This lid closes the dry motor box of a pool robot; 1,500 a year. Outside pressure is 0.5 bar, in chlorinated water.

Origin: box centre, on the sealing face, z up. The box's rim is 458 x 126, its opening 420 x 88. A 4 mm gasket runs on a 429 x 97 line. Twenty 4.2 screws: eight at 55 pitch on each of y = ±57.5, and (±222, ±29).

A pump motor's flange, 84 across, comes from below at the centre: 51.6 pilot, four M4 on a 62 circle, O-ring 72 x 2.5. Above, a pump shroud stands on (±82, ±20) at z = 18 with 4.2 screws. The robot is also lifted by a grip over this shroud, which then pulls the lid up with 250 N. A 20 mm cable socket passes at (130, -28). A cable clip sits at (89, -36), z = 32, with a 4.8 screw. Two M4 water electrodes at (-120, -30) and (-165, -30) must stand clear of puddles.

The pressure presses the lid onto its gasket, so the task is stiffness. I mould it in glass-filled polypropylene, 4 thick, with cross ribs 7 high, about 50 apart on either side of the pump's flange. One rib carries 0.05 x 50 x 88² / 8 = 2.4 N m, roughly 25 MPa. A lift by the grip pulls the other way, with 250 / 4 = 62.5 N on each shroud post, 37.5 inside the line of screws: 62.5 x 37.5 = 2.3 N m at each pair of posts, which two ribs share. So the water's load governs.

The cross ribs end short of the two long ribs, so water runs off. The electrodes stand on posts 12 above the lid's face for the same reason. Posts for the shroud and the clip bring those seats to height. Their screw holes are blind, with about 3 mm left below, so they cannot leak.

The pump flange's O-ring lies in a recess 1.9 deep, which squeezes it by a quarter. Under the lid, eight short lugs drop 4 mm inside the box: they locate the lid and prop the long walls, which the water pushes inward.

The part in CadQuery (millimetres):

```python
"""Box lid. z is counted from the pool floor: the sealing face, the brief's z = 0, lies at z = 183."""

import math
import cadquery as cq

DRAFT, FINE_DRAFT = 1.0, 0.6
PILOT = {2.9: 2.3, 3.5: 2.8, 4.2: 3.3, 4.8: 3.8}  # holes for thread-forming screws
CLEAR = {2.9: 3.2, 3: 3.4, 3.5: 3.9, 4: 4.5, 4.2: 4.6, 4.8: 5.2, 5: 5.5, 6: 6.6}
BOX_X, BOX_Y, BOX_Z, BOX_WALL, BOX_FLANGE = 214, 48, (30, 183), 4, 15
BOX_PITCH = 55
BOX_SCREWS = [((k - 3.5) * BOX_PITCH, y) for k in range(8) for y in (-57.5, 57.5)] + [(x, y) for x in (-222, 222) for y in (-29, 29)]
BOX_LID_Z = BOX_Z[1] + BOX_WALL
COOLER_D, COOLER_PILOT, COOLER_PCD, COOLER_RING, COOLER_PAD = 84, 52, 62, (72, 2.5), 1.2
LEG_Z = 201
LEGS = [(x, y) for x in (-82, 82) for y in (-20, 20)]
SOCKET_AT, SOCKET_TURN, CLIP_AT = (130, -28), 212, (97, -48.6)
ELECTRODES, ELECTRODE_RISE, ELECTRODE_RING = [(-120, -30), (-165, -30)], 12, (4, 1.5)
CABLE_D, CABLE_Z = 13, 223


def polar(r, angle, about=(0, 0)):
    return about[0] + r * math.cos(math.radians(angle)), about[1] + r * math.sin(math.radians(angle))


def blocks(w, h, z0, z1, points):
    """w x h at z0, narrowing toward z1."""
    return cq.Workplane("XY", origin=(0, 0, z0)).pushPoints(points).rect(w, h).extrude(z1 - z0, taper=DRAFT)


def pillars(d, z0, z1, points=((0, 0),), draft=FINE_DRAFT):
    """Diameter d at z0, narrowing toward z1."""
    return cq.Workplane("XY", origin=(0, 0, z0)).pushPoints(points).circle(d / 2).extrude(z1 - z0, taper=draft)


def bores(d, z0, z1, points):
    return pillars(d, z0, z1, points, 0)


def pilots(screw, z0, z1, points):
    """Cored holes for thread-forming screws, from their mouths at z0."""
    return pillars(PILOT[screw] + 0.1, z0, z1, points, 0.52)


COOLER_SCREWS, COOLER_SEAT = [polar(COOLER_PCD / 2, 90 * k) for k in range(4)], BOX_LID_Z + COOLER_PAD
ELECTRODE_Z, RING_SQUEEZE = BOX_LID_Z + ELECTRODE_RISE, 0.76
CLIP_REACH, CLIP_T = 14.5, 1.4
CLIP_Z = CABLE_Z - CABLE_D / 2 - CLIP_T
CLIP_SCREW = polar(CLIP_REACH, SOCKET_TURN - 90, CLIP_AT)

low, top = BOX_Z[1], BOX_LID_Z
rim = cq.Sketch().rect(2 * (BOX_X + BOX_FLANGE), 2 * (BOX_Y + BOX_FLANGE)).vertices().fillet(20)
d, cord = COOLER_RING
groove = (
    cq.Workplane("XY", origin=(0, 0, low))
    .circle(d / 2 + cord)
    .circle(d / 2 + cord - 3.3)
    .extrude(RING_SQUEEZE * cord)
)

lid = (
    cq.Workplane("XY", origin=(0, 0, low))
    .placeSketch(rim)
    .extrude(top - low, taper=DRAFT)
    .union(pillars(COOLER_D, top - 1, COOLER_SEAT, draft=30))
    # ribs
    .union(blocks(2 * BOX_X - 10, 2.6, top - 1, top + 5, [(0, y) for y in (-47, 47)]))
    .union(blocks(2.6, 82, top - 1, top + 7, [(s * x, 0) for x in (55, 105, 150, 195) for s in (1, -1)]))  # they end short of the long ribs, so that the lid drains
    # above
    .union(pillars(10.4, top - 1, CLIP_Z, [CLIP_SCREW]))
    .union(pillars(8.4, top - 1, LEG_Z, LEGS))
    .union(pillars(11.4, top - 1, ELECTRODE_Z, ELECTRODES))
    # lugs
    .union(blocks(30, 2.6, low + 1, low - 4, [(k * 1.5 * BOX_PITCH, s * (BOX_Y - BOX_WALL - 1.6)) for k in (-2, -1, 1, 2) for s in (1, -1)]))  # locate the lid and prop the walls
    # holes
    .cut(bores(CLEAR[4.2], low - 1, top + 1, BOX_SCREWS))
    .cut(pilots(4.2, LEG_Z + 1, top - 1, LEGS))
    .cut(pilots(4.8, CLIP_Z, CLIP_Z - 14, [CLIP_SCREW]))
    .cut(pillars(5, low, CLIP_Z - 17, [CLIP_SCREW]))
    .cut(pillars(20.4, top + 1, low - 1, [SOCKET_AT]))
    .cut(pillars(4.5, low, ELECTRODE_Z, ELECTRODES, 0.52))
    .cut(bores(7.7, ELECTRODE_Z - RING_SQUEEZE * ELECTRODE_RING[1], ELECTRODE_Z, ELECTRODES))
    .cut(groove)
    .cut(pillars(COOLER_PILOT, COOLER_SEAT, low))
    .cut(bores(CLEAR[4], low, COOLER_SEAT, COOLER_SCREWS))
)

result = lid
```
